Where a robot's conduit leaves the turntable, a bracket has to hold it beside the casting's wall.

Datum: midway between two M6 threads, 42 mm apart one above the other, in a boss 22 mm wide. Forward is along the wall, outward is away from it.
- The conduit runs forward. Its centre must lie 6 mm outward of the boss's face, 128 mm forward of the datum.
- The conduit starts in its holder. Its leads, a bundle 30 mm thick, come to it through a round window in the wall, whose face lies 25 mm inward of the boss's. The window is 110 mm across, and its centre is 65 mm forward of the datum and 39 mm above it. The bracket must leave them room.
- It sits in a bought holder whose foot is 32 mm from the conduit's centre, 36 mm long and 78 mm high, with two M5 holes 64 mm apart vertically. The holder has to hang on the bracket's inner side, so that the bracket shields it.
- Pull of the moving conduit: up to 50 N in any direction.
- Splash and oil. 600 a year.

The holder's foot must lie 6 + 32 = 38 mm outward of the boss, facing back to the wall. A strip with two bends gets there in one piece: 3 mm DC01, laser-cut, bent and powder-coated.

The strip is 80 mm wide, to back the whole foot. It lies flat on the boss, starts outward 40 mm from the screws and climbs at 30 degrees. It is level again at about 106 mm, just before the foot begins at 110 mm. The gentle angle keeps both bends easy on a press brake, and behind the slope the leads have room to turn from the window into the conduit: at the window's centre the strip is (65 − 40) × tan 30° = 14 mm outward of the boss's face, so 14 + 25 = 39 mm from the wall's, and at the holder 38 + 25 = 63 mm, for a bundle of 30 mm. The strip ends 184 mm from the screws.

An outward pull of 50 N at 128 mm bends it with 6.4 N m at the M6 holes. There 66.8 × 3 mm of steel is left, and the stress is 64 MPa. The conduit's weight acts across the 80 mm width, where the strip is far stiffer.

CAD program (FreeCAD, mm):

```python
"""Tail clamp plate. The origin is the datum, on the boss's face; x points forward, y down and z outward."""

import math
import FreeCAD as App
import Part
from FreeCAD import Vector

CLEAR = {3: 3.4, 4: 4.5, 5: 5.5, 6: 6.6, 8: 9, 10: 11, 12: 13.5, 16: 18}  # ISO 273, medium; M16 takes the whole-number drill
TAIL_CLAMP_PITCH = 42
TAIL_STEP, TAIL_SLANT, TAIL_PLATE, TAIL_HOLDER = 38, 30, (12, -40, -184), -128  # the strip's step and slope; then its ends, its first bend and the holder, counted backward from the screws, against the program's x
CLAMP_T = 3
CLAMP_WIDTH = 80
HOLDER_SCREWS = 64


def outline(points, y):
    """A face through (x, z) corners at y; a third number rounds that corner."""
    runs, flat = [], [Vector(p[0], y, p[1]) for p in points]
    for k, point in enumerate(points):
        here, radius = flat[k], point[2] if len(point) > 2 else 0
        if not radius:
            runs.append([here])
            continue
        a = (flat[k - 1] - here).normalize()
        b = (flat[(k + 1) % len(flat)] - here).normalize()
        half = a.getAngle(b) / 2
        middle = (a + b).normalize()
        runs.append([here + a * (radius / math.tan(half)),
                     here + middle * (radius / math.sin(half) - radius),
                     here + b * (radius / math.tan(half))])
    edges = []
    for run, following in zip(runs, runs[1:] + runs[:1]):
        if len(run) == 3:
            edges.append(Part.Arc(*run).toShape())
        if (run[-1] - following[0]).Length > 1e-6:
            edges.append(Part.LineSegment(run[-1], following[0]).toShape())
    return Part.Face(Part.Wire(edges))


HOLDER_HOLES = [(k * HOLDER_SCREWS / 2, 0) for k in (-1, 1)]
TAIL_RUN = TAIL_STEP / math.tan(math.radians(TAIL_SLANT))

start, bend, end = [-x for x in TAIL_PLATE]
mitre = CLAMP_T * math.tan(math.radians(TAIL_SLANT / 2))
under = [(start, 0), (bend, 0, 2 * CLAMP_T), (bend + TAIL_RUN, TAIL_STEP, CLAMP_T), (end, TAIL_STEP)]
over = [(start, CLAMP_T), (bend - mitre, CLAMP_T, CLAMP_T),
        (bend + TAIL_RUN - mitre, TAIL_STEP + CLAMP_T, 2 * CLAMP_T), (end, TAIL_STEP + CLAMP_T)]
piece = outline(under + over[::-1], -CLAMP_WIDTH / 2).extrude(Vector(0, CLAMP_WIDTH, 0))

holes = [*[(0, k * TAIL_CLAMP_PITCH / 2, 0, 6) for k in (-1, 1)],
         *[(-TAIL_HOLDER, y, TAIL_STEP, 5) for y, _ in HOLDER_HOLES]]
for x, y, z, d in holes:
    piece = piece.cut(Part.makeCylinder(CLEAR[d] / 2, CLAMP_T + 2, Vector(x, y, z - 1)))

result = piece
Part.show(result)
```
